A gripper's spindle is driven by a module 0.5 pinion with 36 teeth, on an axis 29 mm away. This part takes that drive and passes it to the spindle, up to 1.5 N m at 360 rpm.

Take the top of the lower bearing's inner ring as zero. That ring is 34 mm outside; the bearing's outer ring stands still and must not be touched. The pinion's teeth reach from 1.3 to 8.3 mm. A spacer, 33 mm outside, presses on this part at 8.5 mm, and the whole stack is clamped with 4 kN. The spindle is 30 mm there, with a 3 mm key, 6 mm long, standing 1.2 mm proud. Everything runs in a 42 mm bore, in grease. Quantity: 1,500 a year.

The axis distance fixes the count: 2 × 29 / 0.5 − 36 = 80 teeth, so 41 mm over the tips and 0.5 mm clear of the bore. The blank is turned from 42CrMo4, the keyway broached, and the teeth hobbed on the finished bore so that they run true to it.

The teeth are 6 mm wide, from 2 to 8 mm, inside the pinion's length. At 1.5 N m they carry 1.5 / 0.020 = 75 N, about 60 MPa at the root.

The hub is 36 mm across and fills the full 8.5 mm, because the clamping force passes through it. At its lower end a land of 33.5 mm, 0.5 high, touches only the inner ring. 4 kN on its 142 mm² is 28 MPa. The keyway reaches 16.4 mm from the axis, 0.2 mm over the key, and leaves 1.6 mm of hub.

The part in build123d (millimetres):

```python
"""Spindle gear."""

import math
from build123d import *

EDGE = 0.3
LEAD = 0.5  # lead-in of seats and spigots
MODULE, BACKLASH = 0.5, 0.04
GEAR_TEETH = 80
BEARING_B = 7
LOWER_BEARING = (30, 42, BEARING_B)
GEAR_L = 8.5
GEAR_HUB_D = 36
GEAR_WEB = 2
GEAR_FACE = 6
GEAR_LAND_D, GEAR_LAND = 33.5, 0.5  # bears on the inner ring only
KEY_W = 3
KEY_IN_HUB = 1.4
SLIP = 0.02  # play of a located fit
BASE = (Align.CENTER, Align.CENTER, Align.MIN)
HANG = (Align.CENTER, Align.CENTER, Align.MAX)


def sink(d, depth):
    Cylinder(d / 2, depth, align=HANG, mode=Mode.SUBTRACT)


def lead_in(d, size=LEAD):
    Cone(d / 2, d / 2 + size, size, align=HANG, mode=Mode.SUBTRACT)


def above(z, points=((0, 0),)):
    """Places on a face that looks up."""
    return Locations(*[(x, y, z) for x, y in points])


def below(z, points=((0, 0),)):
    """Places on a face that looks down."""
    return Locations(*[Location((x, y, z), (180, 0, 0)) for x, y in points])


def span(x, y, radius=0, mode=Mode.ADD):
    """A rectangle between two x and two y."""
    with Locations((sum(x) / 2, sum(y) / 2)):
        size = abs(x[1] - x[0]), abs(y[1] - y[0])
        RectangleRounded(*size, radius, mode=mode) if radius else Rectangle(*size, mode=mode)


def across(width):
    return -width / 2, width / 2


def gear_outline(teeth):
    """Involute teeth of 20 degrees; the first points along x."""
    pitch, angle = MODULE * teeth / 2, math.radians(20)
    base, tip, root = pitch * math.cos(angle), pitch + MODULE, pitch - 1.25 * MODULE
    start = max(base, root)

    def at(radius, turn):
        return radius * math.cos(turn), radius * math.sin(turn)

    def half(radius):
        pressure = math.acos(min(base / radius, 1))
        return (math.pi * MODULE / 2 - BACKLASH) / (2 * pitch) + math.tan(angle) - angle - math.tan(pressure) + pressure

    step = 2 * math.pi / teeth
    with BuildLine() as tooth:
        for side in (-1, 1):
            ThreePointArc(*[at(r, side * half(r)) for r in (start, pitch, tip)])
            if start > root:
                Line(at(root, side * half(start)), at(start, side * half(start)))
        ThreePointArc(at(tip, -half(tip)), at(tip, 0), at(tip, half(tip)))
        ThreePointArc(at(root, half(start)), at(root, step / 2), at(root, step - half(start)))
    with BuildSketch() as outline:
        make_face([edge.rotate(Axis.Z, 360 * k / teeth) for k in range(teeth) for edge in tooth.edges()])
    return outline.sketch


bore = LOWER_BEARING[0] + SLIP
with BuildPart() as gear:
    Cylinder(GEAR_LAND_D / 2, GEAR_LAND, align=BASE)
    with above(GEAR_LAND):
        Cylinder(GEAR_HUB_D / 2, GEAR_L - GEAR_LAND, align=BASE)
    extrude(Plane.XY.offset(GEAR_WEB) * gear_outline(GEAR_TEETH), amount=GEAR_FACE)
    with above(GEAR_L):
        sink(bore, GEAR_L)
        lead_in(bore, EDGE)
    with below(0):
        lead_in(bore, EDGE)
    with BuildSketch():
        span((0, LOWER_BEARING[0] / 2 + KEY_IN_HUB), across(KEY_W + SLIP))
    extrude(amount=GEAR_L, mode=Mode.SUBTRACT)

result = gear.part
```
